This is the single structure of a palm-sized four-rotor toy: it carries the drives, rings the 55.4 mm propellers against walls, and has to survive a 1 m indoor drop of the 59 g aircraft. From the floor and the centre, the rotor axes stand at x ±33, y ±35.5 with blade tips at z 28 to 31; 5.55 mm inboard of each stands a 7 x 16 mm motor, top at z 18.6, whose two 0.8 mm leads run to the middle, and on each axis a 2.5 mm flanged bush seats at z 12.5, under a gear cover that lands at z 18. A belly shell closes the underside at z 27.5, a centre plate stands on top at z 34, four 3 mm LEDs look out at z 30.75 with flanges at x ±37.7 and y ±49.9, and three 1.8 mm guard pegs enter 31.5 mm from each rotor axis; 150,000 a year.

The drop decides the material: PP bends and recovers where a stiffer plastic would crack at the thin struts. One injection moulding keeps bumper, webs, arms and motor decks in line.

The openings are 60.8 mm across flats, 2.7 mm clear of the blade tips, and the peg bosses are half sunk in the bumper to keep 2.0 mm. The bumper is convex outside, so the mould parts round its crown, and four slides core the LED ports.

Each deck hangs on a hollow arm, with a 2.7 mm channel for the two leads, and on two struts of 1.2 x 2.3 mm. The motor pushes up into a slit sleeve whose top 2.8 mm is 6.95 mm in bore, so it grips the 7 mm can, and stops on a lip. The bush seat is 2.46 mm for a press fit. The LED cradles open downward, so the belly shell can close them.

CAD program (FreeCAD, mm):

```python
"""Frame."""

import FreeCAD as App
import Part
from FreeCAD import Vector
from math import atan2, cos, degrees, hypot, radians, sin, tan

ROTOR_X, ROTOR_Y = 33, 35.5
ROTORS = {"front left": (-1, -1, 47), "front right": (-1, 1, 90), "rear right": (1, 1, 107), "rear left": (1, -1, 73)}
CORNERS = [(sx, sy) for sx, sy, _ in ROTORS.values()]
REACH = hypot(ROTOR_X, ROTOR_Y)
DIAGONAL = degrees(atan2(ROTOR_Y, ROTOR_X))
DRAFT, RIB_DRAFT = 1, 0.6
PP_WALL = 0.8
ABS_WALL = 0.9
SCREW_SHORT = 5
PILOT_D, CLEAR_D, BOSS_D = 1.15, 1.6, 3.0
LEAD_IN = 0.3
RIM_BOTTOM, RIM_MID, RIM_TOP = 27.5, 30.75, 34
LOBE, LOBE_CORNER = 30.4, 15
RIM_LAND, RIM_OUT, RIM_CROWN_R, RIM_CROWN = 31, 32.5, 9, (2, 19)  # the crown spans these angles
UPPER_DRAFT = 3
NOTCH_X_R, NOTCH_Y_R = 7, 12
CHANNEL_X, CHANNEL_Y = 37.7, 49.9  # the hollow webs end at the emitters' flanges
HATCH_R = 17  # opening under the dome
PORT_D = 3.1  # the cradle behind each port is as wide, and takes a 3 mm round LED
LED_L = 4.16
CRADLE_L = LED_L + 0.15
FORK_SCREWS = [(40.9, 3.1), (-40.9, -3.1), (-3.3, 53.2), (3.3, -53.2)]
FORK_PINS = [(x, -y) for x, y in FORK_SCREWS]
FORK_PIN_D, FORK_PIN_H = 1.4, 2.5
TOWERS = [(19.9, -4.1), (-19.9, 4.1)]  # screws through lower body and board into the centre plate
COMB_SIDE = 8.8
LEG_OFFSET = COMB_SIDE * cos(radians(30))
PEG_AT = 30.6
PEG_HOLE_D = 1.71
PEG_BOSS_D = 3.6
PEG_ROOM_D = 2
PEG_RELIEF = 0.9
PEG_LEGS = {-1: [(30, 1), (90, 1), (210, 1)], 1: [(150, -1), (30, -1), (330, -1)]}
DECK_BOTTOM, DECK_TOP, COVER_TOP = 17.1, 18, 22
COVER_UNDER = COVER_TOP - ABS_WALL
POD_OUTLINE = [(-6.8, 6.8, 2.5), (10.2, 7.9, 3.5), (14.2, 2.4, 5.5)]  # u, w, corner radius
POD_END = 17.4
ARM_W = 4.8
ARM_CHANNEL_W = 2.7
OUTER_SCREWS, INNER_SCREW = [(-4.3, 4.3), (-4.3, -4.3)], (13.3, 0)
INNER_SEAT = 21.2
INNER_BOSS_BOTTOM = 14.8
ARM_BEND_AT, ARM_TOP_R, ARM_BOTTOM_R = 17.5, 15, 17
TAB_AT = 30.3
CHIMNEY_IN, CHIMNEY_OUT, CHIMNEY_SILL = 31.4, 32.3, 30.3  # the leads rise here behind the cover's tab
STRUT_W, STRUT_H, STRUT_RISE, STRUT_BLEND_R, STRUT_FLARE_END = 1.2, 2.3, 7.2, 1.5, 11
DOWELS = [(6, 6.3), (6, -6.3)]
DOWEL_HOLE_D = 1.3
AIR_SLOT = (-2.3, 1.7, 2.2)
AIR_SLOT_SIDE = 3.6
MODULE = 0.3
PINION_TEETH = 9
GEAR_TEETH = 28
MOTOR_AT = MODULE * (PINION_TEETH + GEAR_TEETH) / 2
MOTOR_D = 7
MOTOR_TOP = 18.6
SLEEVE_BOTTOM, SLEEVE_BORE, SLEEVE_SEAT, SLIT_W, SLIT_END = 12.5, 6.95, 2.8, 2, 10.8
GEAR_HUB_BOTTOM = 18.8
COLLAR_D = 2.8
COLLAR_H = 0.5
BUSH_D = 2.5
BUSH_SEAT_D = 2.46
BUSH_L = 1.6
TOWER_BORE = 2.1
TOWER_TOP = GEAR_HUB_BOTTOM - COLLAR_H
BELLY_WALL = 1
BELLY_BOTTOM = RIM_BOTTOM - BELLY_WALL
UP = Vector(0, 0, 1)
PODS = [App.Placement(Vector(sx * ROTOR_X, sy * ROTOR_Y, 0), App.Rotation(UP, degrees(atan2(-sy * ROTOR_Y, -sx * ROTOR_X)))) for sx, sy in CORNERS]
PORTS = [(0, CHANNEL_X), (90, CHANNEL_Y), (180, CHANNEL_X), (270, CHANNEL_Y)]


def polar(radius, angle):
    return radius * cos(radians(angle)), radius * sin(radians(angle))


def lean(height, draft=DRAFT):
    return height * tan(radians(draft))


def tapered(near, start, far, end):
    """Joins a plan outline at one height to its offset at another."""
    return Part.makeLoft([near.translated(Vector(0, 0, start)), far.translated(Vector(0, 0, end))], True, True)


def straight(outline, start, end):
    """Extrudes a plan outline from one height to another."""
    return Part.Face(outline).translated(Vector(0, 0, start)).extrude(Vector(0, 0, end - start))


def across(side, reach):
    """Extrudes a side view, drawn as x and height, both ways along y."""
    solid = Part.Face(side).translated(Vector(0, 0, -reach)).extrude(Vector(0, 0, 2 * reach))
    return solid.rotated(Vector(0, 0, 0), Vector(1, 0, 0), 90)


def discs(d, points, start, end):
    return [Part.makeCylinder(d / 2, end - start, Vector(x, y, start)) for x, y, *_ in points]


def drafted_discs(d, points, start, end, draft=DRAFT):
    """Discs that narrow from one height to another; a third value in a point turns the seam."""
    low, high = d / 2, d / 2 - lean(abs(end - start), draft)
    if end < start:
        start, end, low, high = end, start, high, low
    cones = []
    for x, y, *seam in points:
        cone = Part.makeCone(low, high, end - start, Vector(x, y, start))
        cones.append(cone.rotated(Vector(x, y, 0), UP, seam[0]) if seam else cone)
    return cones


def rounded(corners):
    """A closed outline from rows of x, y and corner radius."""
    bends = []
    for before, (x, y, *radius), after in zip(corners[-1:] + corners[:-1], corners, corners[1:] + corners[:1]):
        corner = Vector(x, y, 0)
        if not any(radius):
            bends.append([corner])
            continue
        back = (Vector(before[0], before[1], 0) - corner).normalize()
        ahead = (Vector(after[0], after[1], 0) - corner).normalize()
        middle = (back + ahead).normalize()
        r, half = radius[0], back.getAngle(ahead) / 2
        bends.append([corner + back * (r / tan(half)), corner + middle * (r / sin(half) - r), corner + ahead * (r / tan(half))])
    edges = []
    for bend, following in zip(bends, bends[1:] + bends[:1]):
        if len(bend) > 1:
            edges.append(Part.Arc(*bend).toShape())
        edges.append(Part.LineSegment(bend[-1], following[0]).toShape())
    return Part.Wire(edges)


def block(x0, x1, width, y=0, corner=0):
    low, high = y - width / 2, y + width / 2
    return rounded([(x0, low, corner), (x1, low, corner), (x1, high, corner), (x0, high, corner)])


def drafted_block(x0, x1, width, start, end, draft=DRAFT):
    inset = lean(abs(end - start), draft)
    return tapered(block(x0, x1, width), start, block(x0 + inset, x1 - inset, width - 2 * inset), end)


def both_sides(corners):
    """Completes the corners of a half outline about the x axis."""
    return [(x, -y, *rest) for x, y, *rest in corners] + corners[::-1]


def lobe(sx, sy, size):
    """A rotor's opening: a rounded hexagon with one more flat that faces the middle."""
    normals = [0, 60, 120, 180, 180 + DIAGONAL, 240, 300, 360]
    corners = [polar(size / cos(radians(b - a) / 2), (a + b) / 2) for a, b in zip(normals, normals[1:])]
    return rounded([(sx * (ROTOR_X + x), sy * (ROTOR_Y + y), LOBE_CORNER + size - LOBE) for x, y in corners][::sx * sy])


def drafted_lobe(sx, sy, size, start, end, draft=DRAFT):
    return tapered(lobe(sx, sy, size), start, lobe(sx, sy, size - lean(abs(end - start), draft)), end)


def bumper_outline(size):
    side, corner, shrink = size / cos(radians(30)), LOBE_CORNER + size - LOBE, RIM_OUT - size
    quarter = [(ROTOR_X + (side - ROTOR_Y) / tan(radians(30)), 0, NOTCH_X_R + shrink), (ROTOR_X + size, ROTOR_Y - side / 2, corner),
               (ROTOR_X + size, ROTOR_Y + side / 2, corner), (ROTOR_X, ROTOR_Y + side, corner), (0, ROTOR_Y + side - ROTOR_X * tan(radians(30)), NOTCH_Y_R + shrink)]
    half = quarter + [(-x, y, r) for x, y, r in quarter[-2:0:-1]]
    return rounded(half + [(-x, -y, r) for x, y, r in half])


def peg_places(sx, sy):
    """Where a guard's pegs stand, from its rotor axis."""
    places = [App.Rotation(UP, way).multVec(Vector(PEG_AT, side * LEG_OFFSET, 0)) for way, side in PEG_LEGS[sx]]
    return [(p.x, sy * p.y) for p in places]


def peg_bosses(turn=0):
    """The pegs' places in the frame, with the seam's angle from the way that leads off the rotor."""
    return [(sx * ROTOR_X + x, sy * ROTOR_Y + y, degrees(atan2(y, x)) + turn) for sx, sy in CORNERS for x, y in peg_places(sx, sy)]


def strut_places():
    """Each strut's place, and the distance from its rotor axis to the bumper."""
    to_corner = (LOBE - LOBE_CORNER) / cos(radians(30)) + LOBE_CORNER
    return [(App.Placement(Vector(sx * ROTOR_X, sy * ROTOR_Y, 0), App.Rotation(UP, angle)), wall)
            for sx, sy in CORNERS for angle, wall in ((90 - 90 * sx, LOBE), (90 * sy, to_corner))]


def strut(wall):
    knee, top, half = wall - STRUT_RISE, DECK_TOP + STRUT_H, STRUT_W / 2
    profile = rounded([(7, DECK_TOP), (knee + 0.5, DECK_TOP, 7), (wall + 1.5, RIM_BOTTOM - 0.7), (wall + 1.5, RIM_BOTTOM + 1.2),
                       (wall + 0.7, RIM_BOTTOM + 1.2), (knee - 0.4, top, 5), (7, top)])
    reach, low = half + STRUT_BLEND_R - 0.15, RIM_BOTTOM + 0.1 - STRUT_BLEND_R
    blend = Part.makeBox(0.65, 2 * reach, STRUT_BLEND_R + 0.2, Vector(wall + 0.05, -reach, low))
    for y in (reach, -reach):
        blend = blend.cut(Part.makeCylinder(STRUT_BLEND_R, 1, Vector(wall, y, low), Vector(1, 0, 0)))
    flare = straight(rounded(both_sides([(7, 2.4), (9.2, half - 0.05, 3), (STRUT_FLARE_END, half - 0.05)])), DECK_BOTTOM, DECK_TOP)
    ramp = rounded([(9, DECK_BOTTOM), (STRUT_FLARE_END, DECK_BOTTOM), (STRUT_FLARE_END, DECK_TOP - 0.1)])
    flare = flare.cut(across(ramp, STRUT_W))
    bar = across(profile, STRUT_W).common(drafted_block(0, REACH, STRUT_W, DECK_TOP, RIM_MID, RIB_DRAFT))
    # it blends into the bumper's underside and flares into the deck
    return bar.fuse(blend).fuse(flare).removeSplitter()


def on_arc(radius, lowest, u):
    """The point at u on an arc of the arm that leaves the height 'lowest' level."""
    return u, lowest + radius - (radius**2 - (u - ARM_BEND_AT) ** 2) ** 0.5


def arm_curve(radius, lowest, u):
    """The arc of the arm from its bend to u."""
    points = [on_arc(radius, lowest, at) for at in (ARM_BEND_AT, (ARM_BEND_AT + u) / 2, u)]
    return Part.Arc(*[Vector(x, z, 0) for x, z in points]).toShape()


def polyline(*points):
    return Part.makePolygon([Vector(x, y, 0) for x, y in points])


def arm_side(start, floor, radius, back, top):
    """Side view of the arm or its channel: level, up a curve, then up the chimney."""
    foot, head = on_arc(radius, floor, back - 1.8), on_arc(ARM_TOP_R + ABS_WALL, COVER_UNDER, TAB_AT + 0.4)
    rise = arm_curve(radius, floor, foot[0])
    if top:
        return Part.Wire([rise, polyline(foot, (back, RIM_BOTTOM + 0.3), (back, CHIMNEY_SILL), (back + 2, CHIMNEY_SILL), (back + 2, top),
                                         (start, top), (start, floor), (ARM_BEND_AT, floor))])
    return Part.Wire([rise, polyline(foot, (back, RIM_BOTTOM), (back, head[1]), head),
                      arm_curve(ARM_TOP_R + ABS_WALL, COVER_UNDER, head[0]),
                      polyline((ARM_BEND_AT, COVER_UNDER), (start, COVER_UNDER), (start, floor), (ARM_BEND_AT, floor))])


def arm_channel():
    channel = across(arm_side(POD_END - 1.5, DECK_TOP, ARM_BOTTOM_R - ABS_WALL, CHIMNEY_IN, RIM_TOP + 1), ARM_W)
    width = ARM_CHANNEL_W + 2 * lean(RIM_TOP + 2 - DECK_TOP, RIB_DRAFT)
    return channel.common(drafted_block(0, REACH, width, RIM_TOP + 2, DECK_BOTTOM, RIB_DRAFT))


def pod_and_arm():
    axis, motor, lip_top = [(0, 0)], [(MOTOR_AT, 0)], MOTOR_TOP + PP_WALL
    # arm and chimney
    arm = across(arm_side(POD_END - 0.5, DECK_BOTTOM, ARM_BOTTOM_R, CHIMNEY_OUT - 0.1, None), ARM_W)
    arm = arm.common(drafted_block(POD_END - 0.1, REACH, ARM_W - 0.1, DECK_BOTTOM, RIM_TOP, RIB_DRAFT))
    solids = [drafted_block(TAB_AT + 0.5, CHIMNEY_OUT, ARM_W + 0.1, RIM_TOP, RIM_BOTTOM - 0.1, RIB_DRAFT)]
    # deck with its screw bosses, and a keel under the neck
    solids.append(straight(rounded(both_sides([*POD_OUTLINE, (POD_END, ARM_W / 2)])), DECK_BOTTOM, DECK_TOP))
    solids += drafted_discs(BOSS_D, OUTER_SCREWS, DECK_TOP, COVER_UNDER)
    solids += drafted_discs(BOSS_D - 0.2, [INNER_SCREW], DECK_TOP, INNER_SEAT - ABS_WALL)
    solids += drafted_discs(BOSS_D - 0.2, [INNER_SCREW], DECK_BOTTOM, INNER_BOSS_BOTTOM)
    keel = rounded([(INNER_SCREW[0] + 1, DECK_BOTTOM + 0.3), (INNER_SCREW[0] + 1, INNER_BOSS_BOTTOM + 0.3), (POD_END + 3, DECK_BOTTOM + 0.7)])
    solids.append(across(keel, PP_WALL / 2))
    # slit sleeve for a 7 mm motor can, with a lip for it to stop on, and the bearing tower
    solids += drafted_discs(MOTOR_D + 2 * PP_WALL, motor, DECK_BOTTOM, SLEEVE_BOTTOM)
    solids += drafted_discs(BUSH_D + 2 * PP_WALL + 0.1, axis, DECK_BOTTOM, SLEEVE_BOTTOM)
    lip = discs(MOTOR_D + 2 * PP_WALL, motor, DECK_TOP, lip_top)[0]
    solids.append(lip.common(straight(block(MOTOR_AT - 0.5, REACH, 20), DECK_TOP, lip_top)))
    holes = discs(SLEEVE_BORE, motor, MOTOR_TOP - SLEEVE_SEAT, MOTOR_TOP)
    holes += drafted_discs(SLEEVE_BORE, motor, MOTOR_TOP - SLEEVE_SEAT, SLEEVE_BOTTOM, -RIB_DRAFT)
    holes += drafted_discs(SLEEVE_BORE + LEAD_IN, motor, SLEEVE_BOTTOM, SLEEVE_BOTTOM + 1, 15)
    holes += discs(MOTOR_D - 2, motor, DECK_TOP, lip_top)
    holes.append(drafted_block(MOTOR_AT, SLIT_END, SLIT_W, SLEEVE_BOTTOM, lip_top + 0.1))
    # the lower bush sits in the tower's foot, and the shaft's collar rests on its head until the rotor lifts
    solids += discs(COLLAR_D + 0.6, axis, DECK_TOP, TOWER_TOP)
    holes += drafted_discs(TOWER_BORE, axis, DECK_TOP, SLEEVE_BOTTOM, -RIB_DRAFT)
    holes += drafted_discs(TOWER_BORE, axis, DECK_TOP, TOWER_TOP, -20)
    holes += discs(BUSH_SEAT_D, axis, SLEEVE_BOTTOM, SLEEVE_BOTTOM + BUSH_L + 0.2)
    holes += drafted_discs(BUSH_SEAT_D, axis, SLEEVE_BOTTOM + LEAD_IN, SLEEVE_BOTTOM, -20)
    # holes for the cover's screws and pins, and air slots
    holes += discs(CLEAR_D, OUTER_SCREWS, DECK_BOTTOM, COVER_UNDER)
    holes += discs(DOWEL_HOLE_D, DOWELS, DECK_BOTTOM, DECK_TOP)
    for side in (1, -1):
        holes.append(straight(block(*AIR_SLOT, side * AIR_SLOT_SIDE, 0.8), DECK_BOTTOM, DECK_TOP))
    holes += drafted_discs(PILOT_D, [INNER_SCREW], INNER_SEAT - ABS_WALL, INNER_SEAT - SCREW_SHORT - 0.6, RIB_DRAFT)
    pod = arm.fuse(solids).removeSplitter()
    for hole in holes:
        pod = pod.cut(hole)
    return pod


def web_hollow():
    """The cross of the body and its four webs."""
    bottom, top = RIM_BOTTOM, RIM_TOP - PP_WALL
    hollow = drafted_block(-CHANNEL_X, CHANNEL_X, 2 * CHANNEL_Y, bottom, top, RIB_DRAFT)
    for sx, sy in CORNERS:
        hollow = hollow.cut(drafted_lobe(sx, sy, LOBE + PP_WALL, bottom, top, -RIB_DRAFT))
    return hollow


def port(angle, behind, length=4):
    bore = Part.makeCylinder(PORT_D / 2, length, Vector(behind + CRADLE_L - 0.1, 0, RIM_MID), Vector(1, 0, 0))
    return bore.rotated(Vector(0, 0, 0), UP, angle)


def cradle(angle, behind):
    """An emitter's seat behind its port, open from below with a lead-in"""
    r, x = PORT_D / 2, behind - 0.2
    arch = Part.Arc(Vector(x, -r, RIM_MID), Vector(x, 0, RIM_MID + r), Vector(x, r, RIM_MID)).toShape()
    sides = [(r, RIM_MID), (r + 0.05, RIM_BOTTOM + 0.5), (r + 0.2, RIM_BOTTOM), (-r - 0.2, RIM_BOTTOM), (-r - 0.05, RIM_BOTTOM + 0.5), (-r, RIM_MID)]
    section = Part.Wire([arch, Part.makePolygon([Vector(x, y, z) for y, z in sides])])
    seat = Part.Face(section).extrude(Vector(2 * CRADLE_L, 0, 0))
    seat = seat.common(drafted_block(0, behind + CRADLE_L, 2 * PORT_D, RIM_BOTTOM, RIM_TOP, RIB_DRAFT))
    return seat.rotated(Vector(0, 0, 0), UP, angle)


def belt_section():
    """The bumper's convex outside, drawn beside a rotor."""
    half = RIM_TOP - RIM_MID
    first, last = RIM_CROWN

    def arc(x, z, r, start, end, way):
        points = [polar(r, angle) for angle in (start, (start + end) / 2, end)]
        return Part.Arc(*[Vector(ROTOR_X + x + u, ROTOR_Y, RIM_MID + way * (z + v)) for u, v in points]).toShape()

    crown_x, crown_z = RIM_OUT - polar(RIM_CROWN_R, first)[0], -polar(RIM_CROWN_R, first)[1]
    end_x, end_z = crown_x + polar(RIM_CROWN_R, last)[0], crown_z + polar(RIM_CROWN_R, last)[1]
    edge_r = (half - end_z) / (1 - sin(radians(last)))
    edge_x, edge_z = end_x - polar(edge_r, last)[0], half - edge_r
    back = [(edge_x, half), (RIM_LAND - 0.2, half), (RIM_LAND - 0.2, -half), (edge_x, -half)]
    return Part.Wire([arc(crown_x, crown_z, RIM_CROWN_R, first, last, 1), arc(edge_x, edge_z, edge_r, last, 90, 1),
                      Part.makePolygon([Vector(ROTOR_X + x, ROTOR_Y, RIM_MID + z) for x, z in back]),
                      arc(edge_x, edge_z, edge_r, last, 90, -1), arc(crown_x, crown_z, RIM_CROWN_R, first, last, -1)])


def make_frame():
    half = RIM_TOP - RIM_MID
    inside = straight(bumper_outline(RIM_LAND - 0.3), RIM_BOTTOM, RIM_MID)
    bosses = [boss.common(inside) for boss in drafted_discs(PEG_BOSS_D, peg_bosses(), RIM_BOTTOM, RIM_MID)]
    # bumper, convex outside, with the four openings
    frame = straight(bumper_outline(RIM_LAND), RIM_BOTTOM, RIM_TOP)
    belt = bumper_outline(RIM_LAND).makePipeShell([belt_section()], True, False)
    frame = frame.fuse(belt).removeSplitter()
    for sx, sy in CORNERS:
        waist = LOBE + lean(RIM_MID - RIM_BOTTOM)
        frame = frame.cut(drafted_lobe(sx, sy, waist, RIM_MID, RIM_BOTTOM))
        frame = frame.cut(drafted_lobe(sx, sy, waist + lean(half, UPPER_DRAFT), RIM_TOP, RIM_MID, UPPER_DRAFT))
    # body and webs, hollow from below, with the sensor ports
    frame = frame.cut(web_hollow())
    frame = frame.cut(discs(2 * HATCH_R, [(0, 0)], RIM_MID, RIM_TOP))
    frame = frame.cut(discs(BOSS_D + 0.6, TOWERS, RIM_TOP - PP_WALL, RIM_TOP))
    frame = frame.cut([cradle(*place) for place in PORTS])
    frame = frame.cut([port(*place) for place in PORTS])
    frame = frame.cut(drafted_discs(PILOT_D, FORK_SCREWS, RIM_BOTTOM, BELLY_BOTTOM + SCREW_SHORT + 0.8, RIB_DRAFT))
    frame = frame.cut(drafted_discs(FORK_PIN_D + 0.3, FORK_PINS, RIM_BOTTOM, RIM_BOTTOM + FORK_PIN_H + 1, RIB_DRAFT))
    # bosses for the guards' pegs, half sunk in the bumper, with a groove above and a relief below
    frame = frame.fuse(bosses).removeSplitter()
    frame = frame.cut(discs(PEG_HOLE_D, peg_bosses(), RIM_BOTTOM, RIM_MID))
    frame = frame.cut(drafted_discs(PEG_ROOM_D, peg_bosses(180), RIM_MID, RIM_TOP, -RIB_DRAFT))
    frame = frame.cut(discs(PEG_ROOM_D, peg_bosses(), RIM_BOTTOM, RIM_BOTTOM + PEG_RELIEF))
    # pods on their arms and struts
    pod, channel = pod_and_arm(), arm_channel()
    frame = frame.fuse([pod.transformed(place.toMatrix()) for place in PODS]).removeSplitter()
    frame = frame.cut([channel.transformed(place.toMatrix()) for place in PODS])
    frame = frame.fuse([strut(wall).transformed(place.toMatrix()) for place, wall in strut_places()])
    return frame.removeSplitter()


result = make_frame()
Part.show(result)
```
